- Carries an oil sight gauge on the side of a hollow steel post that is part of a digger's oil tank.
- The gauge is bought: 167 x 38 mm, 16 mm thick, held by two hollow M12 x 1.25 bolts, 30 mm long and 127 mm apart. Oil reaches the glass through the bolts.
- The post has a flat side 105 mm wide and a 5 mm wall, with a 13 mm hole behind each bolt.
- The joint must be tight against oil without pressure, and stand vibration from a petrol engine.
- The gauge may be replaced several times in the machine's life.
- Needed: 1,000 a year.

The post's wall is too thin to hold the bolts: 5 mm is only four turns of a 1.25 mm thread. A pad welded on the outside gives the depth.

At 12 mm thick it has more than nine turns. Each bolt reaches 14 mm past the gauge, so it fills the pad's thread and ends 2 mm into the hole in the wall, where the oil can enter it.

The outline copies the gauge, 167 x 38 mm with 8 mm corners, so the gauge's seals lie fully on the pad and the weld runs round outside them. It is laser-cut S355. The two holes are drilled and tapped after welding, so that heat can't pull the thread or the 127 mm spacing out of true.

The part in CadQuery (millimetres):

```python
"""Gauge pad."""

import cadquery as cq

GAUGE_HOLES = (103, 230)
GAUGE_D = 12
GAUGE_PAD_T = 12

GAUGE_SPAN = GAUGE_HOLES[1] - GAUGE_HOLES[0]
GAUGE_BOLTS = [(-GAUGE_SPAN / 2, 0), (GAUGE_SPAN / 2, 0)]

result = (
    cq.Workplane("XY")
    .rect(GAUGE_SPAN + 40, 38)
    .extrude(GAUGE_PAD_T)
    .edges("|Z")
    .fillet(8)
    .faces(">Z")
    .workplane(origin=(0, 0, GAUGE_PAD_T))
    .pushPoints(GAUGE_BOLTS)
    .hole(GAUGE_D)
)
```
